This board closes the top of an air box, 2,080 x 650 mm outside, and carries felt on which glass floats. The frame's edge tubes are 38.1 mm wide. Cross supports stand under the board at x = 570 and 1,520 mm from one corner, and a channel 76.2 mm wide at x = 990. A breaker strip, 30 x 506 mm, rises through the board above the channel, centred at x = 990, y = 299. Both short edge tubes hold seven M5 rivet nuts at 92 mm pitch, centred on the width. Polyurethane sealant bonds the board to all four edge tubes and to the channel, but not to the cross supports. The heaviest glass presses with 0.69 kPa, and the blower lifts with up to 3 kPa. Air must reach the glass evenly, and nothing may stand above the board. 120 a year.

Plywood of 18 mm can be routed in one clamping, with outline, slot and holes all true to each other, and it takes glue for the felt. Between an edge tube and the first support it spans 513 mm; under the heaviest glass it sags only about 0.2 mm, taking its stiffness as 6 GPa.

The slot is 40 x 514 mm, which leaves the strip 5 mm at each side and 4 mm at each end. Air comes through 33 holes of 3 mm on a 190 mm grid, placed to miss both supports and the channel. Fourteen screw holes are countersunk to 11.2 mm, so the heads lie flush under the felt.

Upward pressure is the weak side. The screws hold only the short edges; along the long ones the sealant alone keeps the board down. At the full 3 kPa, a board held only at its long edges would bow by about 1.5 mm, so flatness under air has to be tested.

The model, in OpenSCAD:

```openscad
// First deck.

$fn = 96;

TABLE_W = 2080;
OUTER_W = 650;
DECK = 18;
FRAME_W = 38.1;
AIR_HOLE = 3;
AIR_PITCH = 190;
AIR_COLUMNS = 11;
AIR_ROWS = 3;
SCREW_PITCH = 92;
SCREWS_A_ROW = 7;
SCREW_SINK = 11.2;
SLOT_X = 990;
SLOT_W = 40;
SLOT_R = 6.5;
OUTER_SLOT = [42, 556];
CLEAR_5 = 5.5;
eps = 0.01;

function row(pitch, count, centre = 0) =
    [for (k = [0 : count - 1]) centre + (k - (count - 1) / 2) * pitch];

// The layout of a table section, from the edge that is nearer the table's end.
middle = OUTER_W / 2;
slot = OUTER_SLOT[1] - OUTER_SLOT[0];
lifter = (OUTER_SLOT[0] + OUTER_SLOT[1]) / 2;
air_holes = [
    for (x = row(AIR_PITCH, AIR_COLUMNS, TABLE_W / 2 + 10),
         y = row(AIR_PITCH, AIR_ROWS, middle)) [x, y]
];
screws = [
    for (x = [FRAME_W / 2, TABLE_W - FRAME_W / 2],
         y = row(SCREW_PITCH, SCREWS_A_ROW, OUTER_W / 2)) [x, y]
];

// The outline that board and felt share.
module table_top(screw_hole) {
    difference() {
        square([TABLE_W, OUTER_W]);
        translate([SLOT_X, lifter])
            offset(r = SLOT_R)
                square([SLOT_W - 2 * SLOT_R, slot - 2 * SLOT_R], center = true);
        for (p = air_holes)
            translate(p) circle(d = AIR_HOLE);
        for (p = screws)
            translate(p) circle(d = screw_hole);
    }
}

// A 90 degree countersink, with its rim at z = 0.
module countersink(d) {
    translate([0, 0, -d / 2])
        cylinder(h = d / 2 + eps, r1 = 0, r2 = d / 2 + eps);
}

module deck() {
    difference() {
        linear_extrude(DECK) table_top(CLEAR_5);
        for (p = screws)
            translate([p[0], p[1], DECK]) countersink(SCREW_SINK);
    }
}

deck();
```
